Two identical screw slides move the arm of a picking robot, one lying and one upright. Each needs its stepper motor held in line with the screw, at the end of the bearing housing.

Datum: the screw's axis and the housing's end face.
- The housing is 74 mm wide. The slide's seat plane is 33 mm below the axis and may not be crossed.
- Four M4 tie screws run the length of the housing, at x ±32, 27 and 8 mm below the axis. Their heads are on the motor's side.
- Motor NEMA 17: 42 mm square, 22 mm pilot, M3 threads 4.5 mm deep on a 31 mm square, shaft 24 mm long.
- The flexible coupling starts 4 mm inside the housing and must grip at least 7 mm of motor shaft. The screw's end is 17 mm inside and may not be touched.
- Torque 0.35 N m; motor 0.36 kg.
- Four a year.

The motor's shaft sets the thickness. Below 7 mm the shaft would hit the screw's end; above 13 mm the coupling would lose its grip. I choose 8 mm. The shaft then reaches 16 mm into the housing, 1 mm short of the screw, with 12 mm inside the coupling.

A plate of 6061 is milled in two set-ups and anodised black. It is 74 mm wide like the housing and rises from the seat plane to 22 mm above the axis, just past the motor's edge.

A 22 mm bore takes the motor's pilot and centres it on the plate. Only the tie screws place the plate on the housing, and their holes let it shift by 0.25 mm or more. So it is set flush with the housing's sides and the seat plane before they are tightened, and the flexible coupling takes the small error that is left. The motor's four screws enter from the housing side, so their heads are sunk 4 mm to leave the joint flat. With 4 mm of plate under each head, an M3 x 8 screw goes 4 mm into the motor. The tie screws pass through 4.5 mm holes outside the motor's body, where a key can reach them.

CAD program (CadQuery, mm):

```python
"""Motor flange. y = 0 is the housing's end face, with the motor toward +y; z = 0 is the slide's seat plane, 33 below the screw's axis."""

import cadquery as cq

SIDES = (-1, 1)
SLIDE_W = 74
SLIDE_H = 54
SCREW_Z = 33
TIES_X = 32
TIES_Z = (6, 25)
FLANGE_T = 8
MOTOR_SCREWS = 31
MOTOR_PILOT = 22
CLEARANCE = {2: 2.4, 3: 3.4, 4: 4.5, 5: 5.5, 6: 6.6, 8: 9}
COUNTERBORE = {3: 6, 4: 8, 5: 10}


def corners(a, b):
    return [(i * a / 2, j * b / 2) for i in SIDES for j in SIDES]


TIES = [(s * TIES_X, z) for s in SIDES for z in TIES_Z]

flange = (
    cq.Workplane("XY")
    .box(SLIDE_W, FLANGE_T, SLIDE_H + 1, centered=(True, False, False))
    .copyWorkplane(cq.Workplane("XZ"))
    .pushPoints(TIES)
    .hole(CLEARANCE[4])
)

# An H7 seat with a lead-in.
flange = (
    flange.copyWorkplane(cq.Workplane("XZ"))
    .pushPoints([(0, SCREW_Z)])
    .hole(MOTOR_PILOT)
    .faces(">Y")
    .edges(cq.selectors.RadiusNthSelector(-1))
    .chamfer(0.3)
)

flange = (
    flange.copyWorkplane(cq.Workplane("XZ"))
    .pushPoints([(x, SCREW_Z + z) for x, z in corners(MOTOR_SCREWS, MOTOR_SCREWS)])
    .cboreHole(CLEARANCE[3], COUNTERBORE[3], 4)
)

result = flange
```
